- Driven pulley on the hollow input shaft of a robot's forearm-roll reducer.
- It turns 1.625 times slower than the motor, whose flanged pulley has 24 teeth. The belt is T5, 10 mm wide.
- Datum: a 42 mm shoulder on the shaft. From there the shaft is 38 mm across and 22 mm long.
- The belt's middle runs 6 mm from the shoulder.
- Two flats on the shaft, 90° apart and 0.5 mm deep, are centred 17 mm from the shoulder.
- Motor peak torque is 1.9 N m; the shaft runs at up to 2,500 rpm and reverses constantly.
- Cables pass through the shaft, so nothing may close its end.
- Clean, dry housing; 300 a year.

24 × 1.625 gives 39 teeth. The shaft is hollow and must stay open, so an end screw is out and the pulley has to grip from outside.

It is turned from 6061-T6, light for a part that keeps reversing, with a 38 mm bore right through. The toothed rim is 12 mm wide for the 10 mm belt and begins at the shoulder, which puts its middle at 6 mm. It needs no flanges, because the motor's pulley already guides the belt.

Behind the rim a 52 mm hub, 10 mm long, gives 7 mm of wall for two M4 set screws on the shaft's flats. Peak torque is 1.9 × 1.625 = 3.1 N m, or 163 N at the shaft's surface, and the flats carry it positively. The screws are set with medium thread lock, since constant reversing could work them loose.

The teeth are generated by a stock module 1.5 hob on a 63.33 mm blank, then topped to 61.22 mm.

The part in CadQuery (millimetres):

```python
"""J4 pulley. Its axis is x; the shaft's shoulder, the brief's datum, is at x = 80, and the hub lies toward -x."""

import math
import cadquery as cq

LEAD_IN = 0.5


def polar(radius, angle):
    return radius * math.cos(math.radians(angle)), radius * math.sin(math.radians(angle))


def toothed(sketch, module, teeth, tip_d, backlash, profile_shift, beyond=0):
    """The outline of a 20 degree involute wheel, a tooth on +x; its flanks may run on beyond the tip."""
    pitch_r, angle, shift = module * teeth / 2, math.radians(20), module * profile_shift
    base_r, root_r = pitch_r * math.cos(angle), pitch_r + shift - 1.25 * module
    tip_r, step = tip_d / 2 + beyond, 360 / teeth
    middle_r = (root_r + tip_r) / 2

    def involute(r):
        a = math.acos(base_r / r)
        return math.tan(a) - a

    def half(r):
        thickness = math.pi * module / 2 + 2 * shift * math.tan(angle) - backlash
        return math.degrees(thickness / (2 * pitch_r) + involute(pitch_r) - involute(r))

    sketch = sketch.moveTo(*polar(root_r, -half(root_r)))
    for k in range(teeth):
        at = lambda r, side: polar(r, k * step + side * half(r))
        sketch = (
            sketch.threePointArc(at(middle_r, -1), at(tip_r, -1))
            .threePointArc(at(tip_r, 0), at(tip_r, 1))
            .threePointArc(at(middle_r, 1), at(root_r, 1))
            .threePointArc(polar(root_r, (k + 0.5) * step), polar(root_r, (k + 1) * step - half(root_r)))
        )
    return sketch.close()


BELT_PITCH = 5
J4_PULLEY_TEETH = 39
PULLEY_WIDTH = 12
PULLEY_MODULE, PULLEY_PLAY = 1.5, 0.1  # the grooves are generated by a stock hob
PULLEY_SHIFT = 0.61  # gives the T5 groove's mouth of 2.96, to which the play adds 0.1

PULLEY_D = J4_PULLEY_TEETH * BELT_PITCH / math.pi - 0.85
# A pulley is hobbed at this diameter, and its teeth are then topped.
BLANK_D = round(PULLEY_MODULE * (J4_PULLEY_TEETH + 2 + 2 * PULLEY_SHIFT), 2)

J4_SHAFT_D = 38
J4_BELT_X, J4_PULLEY_BACK, J4_PULLEY_HUB = 74, 58, 52
J4_PULLEY_FRONT = J4_BELT_X + PULLEY_WIDTH / 2
J4_PULLEY_STEP = J4_PULLEY_FRONT - PULLEY_WIDTH
J4_SET_X = J4_PULLEY_BACK + 5

CHAMFER = 1.5
TIP_CHAMFER = CHAMFER - (BLANK_D - PULLEY_D) / 2  # what topping leaves of the blank's chamfer

hub_r, tip_r, bore_r = J4_PULLEY_HUB / 2, PULLEY_D / 2, J4_SHAFT_D / 2

pulley = (
    cq.Workplane("XY")
    .polyline([
        (J4_PULLEY_BACK, hub_r - CHAMFER),
        (J4_PULLEY_BACK + CHAMFER, hub_r),
        (J4_PULLEY_STEP, hub_r),
        (J4_PULLEY_STEP, tip_r - TIP_CHAMFER),
        (J4_PULLEY_STEP + TIP_CHAMFER, tip_r),
        (J4_PULLEY_FRONT - TIP_CHAMFER, tip_r),
        (J4_PULLEY_FRONT, tip_r - TIP_CHAMFER),
        (J4_PULLEY_FRONT, bore_r + LEAD_IN),
        (J4_PULLEY_FRONT - LEAD_IN, bore_r),
        (J4_PULLEY_BACK + LEAD_IN, bore_r),
        (J4_PULLEY_BACK, bore_r + LEAD_IN),
    ])
    .close()
    .revolve(360, (0, 0, 0), (1, 0, 0))
)

gaps = toothed(
    cq.Workplane("YZ").workplane(offset=J4_PULLEY_STEP).circle(PULLEY_D / 2 + 3),
    PULLEY_MODULE, J4_PULLEY_TEETH, PULLEY_D, PULLEY_PLAY, PULLEY_SHIFT, 0.2,
).extrude(PULLEY_WIDTH)
pulley = pulley.cut(gaps)

# M4 set screws, toward +y and +z
for plane in ("ZX", "XY"):
    pulley = pulley.cut(
        cq.Workplane(plane, origin=(J4_SET_X, 0, 0)).workplane(offset=hub_r).circle(4 / 2).extrude(-8)
    )

result = pulley
```
